One of two equal walls that close the body of a palm-sized classroom robot car. Positions are (distance behind the axle, height above the floor), in mm.

- Circuit board: a tongue 1.6 thick, top at height 20.5, from -59.6 to -30.2, standing out 3. The wall goes on sideways and must hold to it up and down.
- Roof tab, 10.7 × 3, centred at (2.3, 57.4), rising 7° to the rear.
- Bonnet tab, 9.7 × 3, centred at (-58, 32.6), rising 30° to the rear.
- Cross-bar end, threaded M3, at (-28.5, 36.5).
- The wheel turns about (0, 26.5), 1 mm outside the wall. Its nuts reach into the wall's plane out to a radius of 16.
- When the car rears, the floor comes to 26.5 behind the axle.
- Load: 25 N down on the roof tab.
- Indoor use by children; replaced with a screwdriver. 6,000 a year.

Everything the wall meets is a slot, a hole or an edge in one plane, so it is laser-cut from 3 mm acrylic without tooling, and one shape serves both sides.

The tongue enters a notch that is open below. Hooks 1.1 long at both ends catch under the tongue, so the wall can neither lift nor drop. Notch and tab slots have 0.3 of play. One 3.2 hole takes the cross-bar's screw; a second one is spare.

An arch of 25 radius clears the wheel's turning nuts. It leaves a bridge that carries the roof tab. Where it is whole, its worst place is about 12 to 15 ahead of the axle: at 15, 25 N × 17.3 = 433 N mm on a depth of 14.6 gives 4 MPa. The strip under the roof tab's slot bears more, as it is only 4.4 deep at its front end: even with no help from the strip above the slot, 25 N × 5.3 = 133 N mm gives 14 MPa, a fifth of acrylic's strength of about 70 MPa. The rear edge ends 25 behind the axle, so it stays off the floor when the car rears.

The part in CadQuery (millimetres):

```python
"""Side plate."""

import cadquery as cq

SHEET = 3                       # acrylic of body and wheels
PLAY = 0.3                      # of a cut tab in its slot
M3_HOLE = 3.2
PCB = 1.6
DECK = 20.5                     # top of the carrier board
BELLY = DECK - PCB
SIDE_TOP = [(16.3, 46), (18, 47.3), (22, 43.5), (25, 45.3), (25, 66.5), (24, 72), (16, 72), (7, 65), (-30, 56), (-66.5, 31.5), (-70.5, 22.5)]
SIDE_FOOT_Z, SIDE_TOE_Y, SIDE_HEEL_Y = 16, -64.5, -26.5
ARCH_FRONT, ARCH_CROWN = [(-25.7, 22.3), (-23.7, 24)], (0, 51)
TONGUE_FRONT, TONGUE_REAR, HOOK = -59.6, -30.2, 1.1
STANDOFF_AT = (-28.5, 36.5)
SPARE_HOLE_AT = (17.5, 54.5)
TOP_AT, TOP_SLOPE, TOP_SLOT = (2.3, 57.4), 7, 11
BONNET_AT, BONNET_SLOPE, BONNET_SLOT = (-58, 32.6), 30, 10

low, high = BELLY - PLAY / 2, DECK + PLAY / 2
front, rear = TONGUE_FRONT - PLAY / 2, TONGUE_REAR + PLAY / 2
lower_edge = [(SIDE_TOE_Y, SIDE_FOOT_Z), (front, SIDE_FOOT_Z), (front + HOOK, low - 0.8), (front + HOOK, low), (front, low), (front, high),
              (rear, high), (rear, low), (rear - HOOK, low), (rear - HOOK, low - 0.8), (rear + 0.5, SIDE_FOOT_Z), (SIDE_HEEL_Y, SIDE_FOOT_Z)]
plate = (
    cq.Workplane("XY")
    .polyline([*SIDE_TOP, *lower_edge, *ARCH_FRONT])
    .threePointArc(ARCH_CROWN, SIDE_TOP[0])
    .close()
    .pushPoints([STANDOFF_AT, SPARE_HOLE_AT])
    .circle(M3_HOLE / 2)
    .extrude(SHEET)
)
for at, slope, length in ((TOP_AT, TOP_SLOPE, TOP_SLOT), (BONNET_AT, BONNET_SLOPE, BONNET_SLOT)):
    slot = (
        cq.Workplane("XY")
        .transformed(offset=(*at, 0), rotate=(0, 0, slope))
        .rect(length, SHEET + PLAY)
        .extrude(SHEET)
    )
    plate = plate.cut(slot)

result = plate
```
